A gear is wanted to drive the hollow input shaft of a robot's last reducer. Datum: the end face of that shaft, z away from the reducer.

- The shaft is steel, 65 mm outside and 55 mm inside. Its bore narrows to 51 mm at z = -10.
- A tube of 50 mm outside diameter runs through everything and turns at a different speed. It must not be touched.
- The driving pinion has 26 teeth, module 1, 20 degrees, on a parallel axis 43 mm away, between z = 1 and 8.
- A retainer plate lies at z = 9.
- Torque 4.9 N m at most, up to 1,875 rpm, both ways, in grease. No play is allowed between gear and shaft.
- There is no room for screws.
- 300 a year.

A centre distance of 43 mm at module 1 fixes 60 teeth. They run at π × 0.06 × 1,875/60 = 5.9 m/s, so I take 16MnCr5, hob it and case-harden it.

Between the 50 mm tube and the 55 mm bore only a thin sleeve fits, too thin for a key. So the gear has a ground spigot, 8 mm long and 55.06 mm across, pressed into the shaft. The bore is 51 mm, which leaves 0.5 mm of air to the tube and a 2 mm spigot wall.

With 0.06 mm of interference the pressure is about 12 MPa. At a friction of 0.12 it holds about 50 N m, ten times the load. The spigot ends 2 mm short of the shaft's step, so the gear seats on the end face.

The teeth are 8 mm wide, cover the whole pinion and stay 1 mm off the retainer. Their root, 57.5 mm, lies above the spigot, so the hob runs out freely.

The part in FreeCAD (millimetres):

```python
"""Ring gear."""

import math

import FreeCAD as App
import Part
from FreeCAD import Vector

LEAD_IN = 0.5
GROUND_PRESS = 0.06


def polar(r, angle):
    return Vector(r * math.cos(math.radians(angle)), r * math.sin(math.radians(angle)), 0)


REDUCER_6_BORE = 55
PRESSURE_ANGLE, BACKLASH = 20, 0.08


def gear_outline(module, teeth):
    """Involute teeth; the first points along +x. Each flank is one arc."""
    pitch, angle = module * teeth / 2, math.radians(PRESSURE_ANGLE)
    base, tip, root = pitch * math.cos(angle), pitch + module, pitch - 1.25 * module

    def involute(r):
        a = math.acos(min(base / r, 1))
        return math.tan(a) - a

    def half(r):
        return math.degrees((math.pi * module / 2 - BACKLASH) / 2 / pitch + involute(pitch) - involute(r))

    radii, edges = (root, pitch - 0.2 * module, tip), []
    for k in range(teeth):
        middle = 360 * k / teeth
        up, down = ([polar(r, middle + way * half(r)) for r in radii] for way in (-1, 1))
        edges += [
            Part.Arc(*up).toShape(),
            Part.LineSegment(up[2], down[2]).toShape(),
            Part.Arc(*down[::-1]).toShape(),
            Part.LineSegment(down[0], polar(root, middle + 360 / teeth - half(root))).toShape(),
        ]
    return Part.Face(Part.Wire(edges))


GEAR6_MODULE = 1
WHEEL6_TEETH = 60
GEAR6_WIDTH = 8
WHEEL6_BORE = 51
WHEEL6_SPIGOT = 8

gear = gear_outline(GEAR6_MODULE, WHEEL6_TEETH).extrude(Vector(0, 0, GEAR6_WIDTH))

spigot = Part.makeCylinder((REDUCER_6_BORE + GROUND_PRESS) / 2, WHEEL6_SPIGOT, Vector(0, 0, -WHEEL6_SPIGOT))
end_edges = [e for e in spigot.Edges if e.CenterOfMass.z < -WHEEL6_SPIGOT + 0.01]
spigot = spigot.makeChamfer(LEAD_IN, end_edges)

bore = Part.makeCylinder(WHEEL6_BORE / 2, WHEEL6_SPIGOT + GEAR6_WIDTH + 2, Vector(0, 0, -WHEEL6_SPIGOT - 1))

result = gear.fuse(spigot).cut(bore).removeSplitter()
Part.show(result)
```
